Each finger of a small gripper swings about a fixed screw, and needs a bearing between them.
- The finger is 5 mm thick, printed plastic, with a 5.2 mm hole. It swings through about 65 degrees, thousands of times, without grease.
- An M3 screw runs through the pivot. It is tightened fully, against a 7 mm washer on the palm below, and the finger must still turn freely.
- The finger must not lift off the pivot.
- With the gripper's servo stalled on a 50 mm cube, the finger's link pulls with 45 N and the pad pushes with 11 N at right angles to it. If the finger jams fully open, the pivot can see 300 N for a moment. The link pulls on a raised boss, up to 5.6 mm above the middle of the finger's thickness.
- Dust and dry outdoor air.
- 200 a year.

The screw has to clamp something other than the finger. A hard sleeve slightly longer than the finger is thick does this: 8.4 mm against the 8 mm that the finger needs round its pivot leaves 0.4 mm of end play however tight the screw is.

The body is 5 mm across, 0.2 mm smaller than the finger's hole, and the bore is 3.2 mm for the M3 screw. A head 8 mm wide and 0.8 mm thick keeps the finger down, so no second washer is needed.

The two forces add up to 46 N. Spread over 5 x 8 mm, the mean pressure on the plastic is 1.2 MPa. The link's pull also tips the finger. The extra 3 mm lie on the link's side and raise the bearing's middle by 1.5 mm, so the pull acts 4.1 mm above it. That adds 6 x 45 x 4.1 / (5 x 8 x 8) = 3.5 MPa at the ends of the hole, under 5 MPa in all. The finger stands still then, and swings almost unloaded, so it can run dry.

A jam's 300 N sets the length. On a bearing only 5 mm long it gives 12 MPa on average, but 12 + 81 = 93 MPa at the ends of the hole, and the finger's PETG yields at about 50 MPa: the hole's ends are crushed, and the finger is left looser. Over 8 mm, a jam gives 7.5 + 23.1 = 31 MPa. The finger's designer is therefore asked to thicken it from 5 to 8 mm round the pivot, 13 mm across and on the link's side, where the links clear it. The gripper's designer is asked for an M3 x 20 screw at each pivot. No bush is made before both have agreed: a finger left 5 mm thick would have 3.4 mm of end play on it, and a jam would still crush its hole.

Stainless steel 303 cuts freely and doesn't rust outdoors. The bush is turned from bar in one chucking, so bore, body and head are concentric. A 0.3 mm chamfer leads it into the finger.

The model, in build123d:

```python
"""Finger bush."""

from build123d import *

FINGER_HUB_T = 8  # the finger round its pivot; a jam would crush a hole only 5 long
PLAY = 0.2
BUSH_D = 5
BUSH_BORE = 3.2
BUSH_HEAD_D = 8
BUSH_HEAD = 0.8
BUSH_EDGE = 0.3
FINGER_BUSH = FINGER_HUB_T + 2 * PLAY
length = FINGER_BUSH

bore, body, head = BUSH_BORE / 2, BUSH_D / 2, BUSH_HEAD_D / 2
with BuildPart() as bush:
    with BuildSketch(Plane.XZ):
        Polygon((bore, 0), (body - BUSH_EDGE, 0), (body, BUSH_EDGE), (body, length), (head, length), (head, length + BUSH_HEAD),
                (bore, length + BUSH_HEAD), align=None)
    revolve(axis=Axis.Z)

result = bush.part
```
